Please design a robot arm's large joint body, 12,000 a year. Datum: joint axis Z crosses side-port axis X.

- Gear: Ø110, entering from −Z, seated at z −24.2 by twelve M4 on Ø102, first at 15°, with a 0.8 mm seal carrier clamped between. The gear's lip seal, at its output end, ends at −61.25.
- Sliding cover ring: bore 114.2, parks outside that end, against −57.8.
- Stator: Ø76, z −19.2 to 4.8, leads at 240°. Bearing: Ø37, z 10.3 to 17.3.
- Circuit-board posts: M3 at radius 49, z 18.6, at 60, 180 and 300°; 3 mm dowels at 90 and 210°.
- Brake pin: Ø5 at radius 44, 120°, entering 24 deep from z 19.8.
- Next arm piece, at x 66.5: pilot Ø111 × 2, ten M4 on Ø100 from 18°, 3 mm guide pin toward −Z.
- Leak test: M3 hole through the port's side, 8 mm behind its face, closed by a screw.
- Cap: Ø118, on a plane crossing the axis at z 43.3 and rising 17° toward the port.

Torque peaks at 150 N m, and at 320 when a brake catches. Expect dust and splash.

Three rooms meet in this body, and 12,000 a year pays for a die with a core for each. I choose die-cast A380. The cores draw toward output, cap and port with 1° of draft.

The outside is a Ø118 barrel with a Ø115 port. The blend between them is tight in the crotches, at 4 mm, and wide on the flanks, at 38 mm. The wall round the gear is 4 mm, 3.5 mm where the port's room lies behind it, 2 mm at the neck under the cover ring, and only 1.8 mm at the drill points of the two port screws next to the guide pin.

A 6.2 mm bulkhead takes the gear's screws. At 320 N m each of the twelve carries 320 / 0.051 / 12 = 520 N sideways, if friction is ignored. The stator sits in a barrel with a wall of 3.5 to 4 mm inside the room. Ribs tie the seats of posts and dowels to barrel and outer wall, and the port's screws have bosses 7 mm wide along the wall.

Casting cannot hold the bearing and gear fits, so those seats get 0.5 mm of stock and are machined, as are neck and port face. The brake pin's guide is a Ø10 boss, cored and then finished to size.

CAD program (FreeCAD, mm):

```python
"""Large housing."""

import math
import FreeCAD as App
import Part
from FreeCAD import Vector

PITCH = {2: 0.4, 3: 0.5, 4: 0.7, 5: 0.8, 6: 1}
LEAD, EDGE = 0.5, 0.3  # lead-in chamfer, broken edge
BOND = 0.08
LAND_H = 0.6
BEARING_BOND = 0.02
STOCK = 0.5  # machining stock on die castings
DRAFT = 1
SLOPE = math.tan(math.radians(DRAFT))
NOTCHES = (0, 240)  # ways past plate and board for the wire set and for the motor's leads
POSTS = (60, 180, 300)  # standoffs for plate, board and cap, counted from the side port
DOWELS = (90, 210)
DOWEL_D = 3
DOWEL_DEPTH = 6.5
PIN_ANGLE = 120
LEAD_ANGLE = NOTCHES[1]
PIN_HEAD_H = 2.2
PIN_LIFT, PIN_CLEAR = 0.4, 0.7  # released, the head stands off the housing and off the brake ring
SPRING_FITTED = 7  # the pin's spring, with the brake released
LINING_T, SHIM_T = 0.5, 0.5
HUB_H = 6
DISC_T = 1
READER_H = 0.9
READER_GAP = 2.6
PLATE_T, BOARD_LIFT = 2, 3
LEAD_SLOT = 8
CARRIER_T = 0.8  # the motor seal's drawn carrier
LOW_STANDOFF = 18
STUD = 6
PORT_PAD = 4.5
SCREW_SPOT = 6
RIB_W = 7
DOWEL_RIB_W = 5.5
SPOT_D = 9

ORIGIN = Vector(0, 0, 0)
X, Y, Z = Vector(1, 0, 0), Vector(0, 1, 0), Vector(0, 0, 1)


class LARGE:
    """Sizes of a joint module. Z is its axis, with the output toward -Z and the cap toward +Z; the side port looks along +X."""

    d, port_d, out, port, shoulder_z, blend = 118, 115, 69.35, 66.5, -57.8, (4, 38)
    rim_z, rim_slope = 43.3, 17
    rim_t, port_screw = 2, (108, 8)
    # the connection between modules: ten M4 in twist-in slots
    m, washer_t, spanner_gap = 4, 0.8, 5.2
    links, link_circle, link_screw = 10, 100, 12
    pilot_d, pilot_h, neck_d, guide_d, guide_l = 111, 2, 114, 3, 8
    # hat-type strain wave gear of size 25 with its crossed roller bearing
    gear_d, gear_z, gear_h = 110, -59, 34
    bolts, bolt_phase, fixed_circle = 12, 15, 102
    # housing, motor and shaft
    wall, bulkhead, port_depth, post_r, pin_r = 4, 6.2, 37, 49, 44
    stator_d, stack, winding = 76, 24, 4.5
    bearing_d, bearing_w, race_split = 37, 7, 28.8
    # brake, encoders and board
    clip_t, thrust_t, star_t = 1.2, 1.5, 2
    pin_d, pin_head, pin_guide, pin_rib, pin_boss = 5, 10, 17, 4, 10
    spring_h = 2

    land = rim_t + LAND_H
    flange_t = pilot_h + land
    link_grip = link_screw - washer_t - flange_t
    r, port_r = d / 2, port_d / 2
    land_z = -out + land
    end_z = land_z + spanner_gap
    brim_z = gear_z + gear_h
    seat_z = brim_z + CARRIER_T
    stack_z = seat_z + 0.5 + winding
    wall_z = stack_z + stack + winding + 1
    boss_z = wall_z + bearing_w + wall / 2
    clip_z = boss_z + 0.6
    star_z = clip_z + clip_t + thrust_t + LINING_T
    spring_z = star_z + star_t + LINING_T + thrust_t
    top_clip_z = spring_z + spring_h + SHIM_T
    hub_z = top_clip_z + clip_t + 0.3
    disc_z = hub_z + HUB_H
    board_z = disc_z + DISC_T + READER_GAP + READER_H
    plate_z = board_z - BOARD_LIFT - PLATE_T
    post_z = plate_z - LOW_STANDOFF
    guide_z = star_z - PIN_CLEAR - PIN_HEAD_H - PIN_LIFT
    pin_bore, pin_spot = pin_guide + SPRING_FITTED, pin_head + 1
    mouth = App.Placement(Vector(port, 0, 0), App.Rotation(Y, 90))  # the side port's seam, Z outward


def polar(r, angle, z=0):
    return Vector(r * math.cos(math.radians(angle)), r * math.sin(math.radians(angle)), z)


def placed(shape, placement):
    return shape.transformed(placement.toMatrix())


def half_section(*points):
    """The section of a round piece, from (radius, z) corners; a third number chamfers that corner."""
    corners = []
    for before, here, after in zip(points[-1:] + points[:-1], points, points[1:] + points[:1]):
        at = Vector(here[0], 0, here[1])
        if len(here) > 2:
            corners += [at + (Vector(other[0], 0, other[1]) - at).normalize() * here[2] for other in (before, after)]
        else:
            corners.append(at)
    return Part.Face(Part.makePolygon(corners + corners[:1]))


def turned(*points):
    return half_section(*points).revolve(ORIGIN, Z, 360)


def drill_depth(m, thread):
    return thread + 1.6 * PITCH[m]


def thread_for(m, grip):
    return grip + 1.6 * PITCH[m]


def tapped(m, thread):
    """A tapped hole from z = 0 down, with its core hole and drill point."""
    core, deep = (m - PITCH[m]) / 2, drill_depth(m, thread)
    return turned((0, 0), (m / 2, 0), (m / 2, -thread), (core, -thread), (core, -deep), (0, -deep - 0.6 * core))


def reamed(d, depth):
    """A blind reamed hole from z = 0 down, with its pilot hole."""
    r = d / 2
    return turned((0, 0), (r + EDGE, 0), (r, -EDGE), (r, -depth), (r - 0.1, -depth), (r - 0.1, -depth - 1), (0, -depth - 1 - 0.6 * (r - 0.1)))


def tongue(r, width, reach, z):
    """A round-ended strip from radius r outward along X."""
    half = width / 2
    a, b = Vector(r, half, z), Vector(r, -half, z)
    c, d = Vector(reach, -half, z), Vector(reach, half, z)
    return Part.Wire([Part.Arc(a, Vector(r - half, 0, z), b).toShape(), Part.makeLine(b, c), Part.makeLine(c, d), Part.makeLine(d, a)])


def rib(r, width, reach, tip_z, root_z):
    """A boss at radius r that is tied to the wall outside it, and thickens toward its root."""
    return Part.makeLoft([tongue(r, width, reach, tip_z), tongue(r, width + 2 * SLOPE * abs(root_z - tip_z), reach, root_z)], True, True)


def side_seat(angle, r, z):
    """The spot face of a screw in a round wall, Z outward."""
    return App.Placement(polar(r, angle, z), App.Rotation(Z, angle) * App.Rotation(Y, 90))


def spot_faced(d, depth):
    return turned((0, 5), (SCREW_SPOT / 2, 5), (SCREW_SPOT / 2, 0), (d / 2, 0), (d / 2, -depth), (0, -depth))


def link_angles(s):
    return [(k + 0.5) * 360 / s.links for k in range(s.links)]


def guide_depth(s):
    return s.guide_l - s.flange_t + 1


def socket_cuts(s):
    """What is machined into a mouth that takes a twist-in flange: pilot recess, threads and the guide pin's hole."""
    recess = turned((0, 0), (s.pilot_d / 2 + EDGE, 0), (s.pilot_d / 2, -EDGE), (s.pilot_d / 2, -s.pilot_h), (0, -s.pilot_h))
    thread = tapped(s.m, thread_for(s.m, s.link_grip))
    holes = [thread.translated(polar(s.link_circle / 2, a, -s.pilot_h)) for a in link_angles(s)]
    holes.append(reamed(s.guide_d, guide_depth(s)).translated(Vector(s.link_circle / 2, 0, -s.pilot_h)))
    return recess.fuse(holes)


def sloped(z, slope):
    """A plane through the axis at z that rises toward the side port."""
    return App.Placement(Vector(0, 0, z), App.Rotation(Y, -slope))


def blend_section(s, angle):
    """A section of the blend between barrel and port: tight in the two crotches, wide on the flanks."""
    sin, cos = math.sin(math.radians(angle)), math.cos(math.radians(angle))
    ball = s.blend[0] + (s.blend[1] - s.blend[0]) * sin ** 2
    barrel, port = s.r - 0.1, s.port_r - 0.1
    y, z = (port + ball) * sin, (port + ball) * cos
    centre = Vector(math.sqrt((barrel + ball) ** 2 - y ** 2), y, z)
    to_barrel, to_port = Vector(-centre.x, -y, 0).normalize(), Vector(0, -y, -z).normalize()
    between = (to_barrel + to_port).normalize()
    a, b, root = centre + to_barrel * ball, centre + to_port * ball, centre + between * (ball / between.dot(to_port) + 1.5)
    return Part.Wire([Part.Arc(a, centre + between * ball, b).toShape(), Part.makeLine(b, root), Part.makeLine(root, a)])


def housing_skin(s):
    """The T of barrel and side port, with stock on its port and output ends."""
    barrel = Part.makeCylinder(s.r, 2 * s.d, Vector(0, 0, -s.d)).rotated(ORIGIN, Z, 180)
    port = placed(Part.makeCylinder(s.port_r, s.port + STOCK, Vector(0, 0, -s.port)), s.mouth)
    flank = Part.makeLoft([blend_section(s, a) for a in range(0, 181, 5)], True, False, False, 8)
    skin = barrel.fuse(port).fuse(flank).fuse(flank.mirror(ORIGIN, Y))
    block = Part.makeBox(4 * s.d, 4 * s.d, 2 * s.d, Vector(-2 * s.d, -2 * s.d, 0))
    skin = skin.cut(placed(block, sloped(s.rim_z, s.rim_slope)))
    skin = skin.cut(block.translated(Vector(0, 0, s.shoulder_z - STOCK - 2 * s.d)))
    neck = s.neck_d / 2 + STOCK
    skin = skin.fuse(turned((0, s.shoulder_z - STOCK), (neck + 0.2, s.shoulder_z - STOCK), (neck, s.end_z - STOCK), (0, s.end_z - STOCK)))
    return skin.removeSplitter()


def room_radius(s, z):
    return s.r - s.wall + 0.8 - SLOPE * (s.r + 2 - z)


def gear_core(s):
    """The stepped room for gear, stator and rear bearing, drawn toward the output."""
    points, z = [(0, s.end_z - STOCK)], s.end_z - STOCK
    for r, top in ((s.gear_d / 2 - STOCK, s.seat_z - STOCK), (s.stator_d / 2 - STOCK, s.wall_z),
                   (s.bearing_d / 2 - STOCK, s.wall_z + s.bearing_w - STOCK), ((s.race_split + s.bearing_d) / 4, s.boss_z)):
        points += [(r, z), (r - SLOPE * (top - z), top, *([0.8] if top == s.wall_z else []))]
        z = top
    core = turned(*points, (0, z)).rotated(ORIGIN, Z, LEAD_ANGLE)  # the seam lies in the leads' slot
    # hollows the brake pin's boss below its guide
    r, root, tip = s.pin_d / 2, s.seat_z - 2 * STOCK, s.guide_z - s.pin_bore - s.wall / 2
    hollow = turned((0, root), (r + 2 * SLOPE * (tip - root), root), (r, tip, 1), (0, tip))
    return core.fuse(hollow.translated(polar(s.pin_r, PIN_ANGLE)))


def cap_core(s):
    """The room round and behind the motor's barrel, with six ribs, drawn toward the cap."""
    floor, deck, top = s.seat_z + s.bulkhead, s.wall_z + s.wall, s.r + 4
    barrel, boss = s.stator_d / 2 + s.wall, s.bearing_d / 2 + s.wall
    core = turned((0, s.boss_z), (boss - 0.3, s.boss_z, 0.8), (boss, deck, 0.8), (barrel - SLOPE * (deck - floor), deck, 1.5), (barrel, floor, 1),
                  (room_radius(s, floor), floor), (room_radius(s, top), top), (0, top))
    core = core.rotated(ORIGIN, Z, 180)  # the seam lies in a rib
    for angles, width, z in ((POSTS, RIB_W, s.post_z), (DOWELS, DOWEL_RIB_W, s.post_z), ((PIN_ANGLE,), s.pin_rib, s.guide_z)):
        for a in angles:
            core = core.cut(rib(barrel - 3, width, s.r + 2, z + STOCK, floor - 1).rotated(ORIGIN, Z, a))
    # round the brake pin's guide, which is cored
    r, hole, tip, deep = s.pin_boss / 2, s.pin_d / 2 - STOCK, s.guide_z + STOCK, 3 * s.pin_d
    guide = turned((0, tip - deep), (hole - 2 * SLOPE * deep, tip - deep), (hole, tip), (r, tip), (r + SLOPE * (tip - floor + 1), floor - 1), (0, floor - 1))
    return core.cut(placed(guide, App.Placement(polar(s.pin_r, PIN_ANGLE), App.Rotation(Z, PIN_ANGLE))))


def port_core(s):
    """The side port's room between its screw bosses; it opens into the room round the motor, and leaves the two nearest ribs tied to the wall."""
    floor, top, r, deep = s.seat_z + s.bulkhead, s.r + 2, s.port_r - s.wall + 0.5, s.port_depth
    core = turned((0, STOCK), (r, STOCK), (r - SLOPE * deep, -deep), (0, -deep))
    for a in (0, *link_angles(s)):
        core = core.cut(rib(s.link_circle / 2, s.m + 3, s.r + 2, STOCK - s.pilot_h, -deep - 1).rotated(ORIGIN, Z, a))
    core = core.cut(rib(s.port_r - PORT_PAD + RIB_W / 2, RIB_W, s.r + 4, STOCK - s.pilot_h, -deep - 1).rotated(ORIGIN, Z, s.port_screw[0]))
    room = turned((0, -top), (s.r - 0.5, -top), (s.r - 0.5, floor - 3), (room_radius(s, floor), floor), (room_radius(s, top), top), (0, top))
    return placed(core, s.mouth).cut(room.rotated(ORIGIN, Z, 180))


def housing_casting(s):
    casting = housing_skin(s)
    for core in (gear_core, cap_core, port_core):
        casting = casting.cut(core(s))
    return casting


def fixed_thread(s):
    return s.bulkhead + 3.2 * PITCH[s.m]


def port_screw_seat(s):
    """Where a screw closes the port's leak-test hole."""
    angle, back = s.port_screw
    return s.mouth * side_seat(angle, s.port_r - EDGE, -back)


s = LARGE

gear, stator, bearing, neck = s.gear_d / 2, (s.stator_d + BOND) / 2, (s.bearing_d + BEARING_BOND) / 2, s.neck_d / 2
dowel_hole = turned((0, 0), (DOWEL_D / 2 + EDGE, 0), (DOWEL_D / 2, -EDGE), (DOWEL_D / 2, -DOWEL_DEPTH), (0, -DOWEL_DEPTH - 0.3 * DOWEL_D))

piece = housing_casting(s)
piece = piece.cut(Part.makeBox(s.d, 2 * s.d, 2 * s.d, Vector(s.port, -s.d, -s.d)))

# neck, gear bore, stator seat and bearing seat
piece = piece.cut(turned((0, s.end_z - 1), (s.d, s.end_z - 1), (s.d, s.shoulder_z), (neck, s.shoulder_z), (neck, s.end_z), (gear, s.end_z, EDGE),
                         (gear, s.seat_z), (stator, s.seat_z, LEAD), (stator, s.stack_z + s.stack), (0, s.stack_z + s.stack)))
piece = piece.cut(turned((0, s.wall_z), (bearing + EDGE, s.wall_z), (bearing, s.wall_z + EDGE), (bearing, s.wall_z + s.bearing_w),
                         (0, s.wall_z + s.bearing_w)))
fixed_hole = tapped(s.m, fixed_thread(s)).rotated(ORIGIN, X, 180)
piece = piece.cut([fixed_hole.translated(polar(s.fixed_circle / 2, s.bolt_phase + k * 360 / s.bolts, s.seat_z)) for k in range(s.bolts)])

# seats of the standoffs and dowels, guide of the brake pin, and the way out for the motor's leads
for angles, hole in ((POSTS, tapped(3, thread_for(3, STUD))), (DOWELS, dowel_hole)):
    for a in angles:
        seat = App.Placement(polar(s.post_r, a, s.post_z), App.Rotation(Z, a + 90))
        piece = piece.cut(placed(Part.makeCylinder(SPOT_D / 2, 2), seat))
        piece = piece.cut(placed(hole, seat))
pin_hole = turned((0, 2), (s.pin_spot / 2, 2), (s.pin_spot / 2, 0), (s.pin_d / 2, 0, EDGE), (s.pin_d / 2, 1 - s.pin_bore), (s.pin_d / 2 - 0.1, 1 - s.pin_bore),
                  (s.pin_d / 2 - 0.1, -s.pin_bore), (0, -s.pin_bore))
piece = piece.cut(pin_hole.translated(polar(s.pin_r, PIN_ANGLE, s.guide_z)))
half, end = LEAD_SLOT / 2, LEAD_SLOT / 4
slot = Part.Face(Part.Wire([
    Part.Arc(Vector(end, half, 0), Vector(end + half, 0, 0), Vector(end, -half, 0)).toShape(),
    Part.makeLine(Vector(end, -half, 0), Vector(-end, -half, 0)),
    Part.Arc(Vector(-end, -half, 0), Vector(-end - half, 0, 0), Vector(-end, half, 0)).toShape(),
    Part.makeLine(Vector(-end, half, 0), Vector(end, half, 0))])).extrude(Vector(0, 0, s.wall + 2))
piece = piece.cut(placed(slot, App.Placement(polar(s.stator_d / 2, LEAD_ANGLE, s.wall_z - 1), App.Rotation(Z, LEAD_ANGLE))))
piece = piece.cut(placed(socket_cuts(s), s.mouth))
piece = piece.cut(placed(spot_faced(3, PORT_PAD + 1), port_screw_seat(s)))

result = piece.removeSplitter()
Part.show(result)
```
